We need a foot for a bench heater that stands on three of them, so 18,000 a year. It holds the heater's flat steel bottom 20.2 mm above the bench and must not slide or mark the surface.

An M3 screw comes up through it from below. The screw's head is 5.6 mm across and 2.4 mm high, on a washer 7 mm across and 0.5 mm thick. Between washer and steel bottom stands a steel sleeve, 4.5 mm outside and 4 mm long, so the screw can be driven tight. The foot has to be gripped by that stack, and the head must stay well clear of the bench.

A steel rim passes 11 mm from the screw's axis and reaches down to 17 mm above the bench. Each foot carries 12 N. Spilt water and 70% ethanol will reach it.

Grip and a soft face call for rubber. I use NBR, compression moulded in a tool that parts at the top face.

The foot is a plain cone 20.2 mm high, 19 mm across at the top and 15.5 mm at the bottom. The taper releases it from the mould, and the top clears the steel rim by 1.5 mm. The bottom edge is rounded 1.2 mm.

A recess 7.5 mm wide, opening to 7.9 mm at the mouth, passes the 7 mm washer. It stops 4.5 mm below the top. The sleeve is 4 mm long, so the tightened screw squeezes this rubber seat by 0.5 mm and then stops on steel. The foot is held without the joint depending on the rubber. The screw's head ends 13.3 mm above the bench.

The ring that touches the bench has about 90 mm², so 12 N presses at 0.13 MPa.

The part in OpenSCAD (millimetres):

```openscad
// Foot.

$fn = 96;

SHEET = 0.8;
LEDGE_Z = 21;  // underside of the ledge that the bottom plate is screwed to
FOOT_H = LEDGE_Z - SHEET;
FOOT_TOP_D = 19;
FOOT_END_D = 15.5;
FOOT_BORE = 7.5;
FOOT_SEAT = 4.5;
SLEEVE_D = 4.5;
FOOT_FILLET = 1.2;

module foot() {
    steps = 16;
    taper = atan((FOOT_TOP_D - FOOT_END_D) / 2 / FOOT_H);
    // centre of the fillet, tangent to the end face and the tapered side
    fillet_x = FOOT_END_D / 2 - FOOT_FILLET * (1 - sin(taper)) / cos(taper);

    rotate_extrude()
        polygon(concat(
            [
                [SLEEVE_D / 2, FOOT_H],
                [SLEEVE_D / 2, FOOT_H - FOOT_SEAT],
                [FOOT_BORE / 2, FOOT_H - FOOT_SEAT],
                [FOOT_BORE / 2 + 0.2, 0]
            ],
            [
                for (i = [0 : steps])
                    let (a = -90 + (90 - taper) * i / steps)
                        [fillet_x + FOOT_FILLET * cos(a), FOOT_FILLET * (1 + sin(a))]
            ],
            [[FOOT_TOP_D / 2, FOOT_H]]
        ));
}

foot();
```
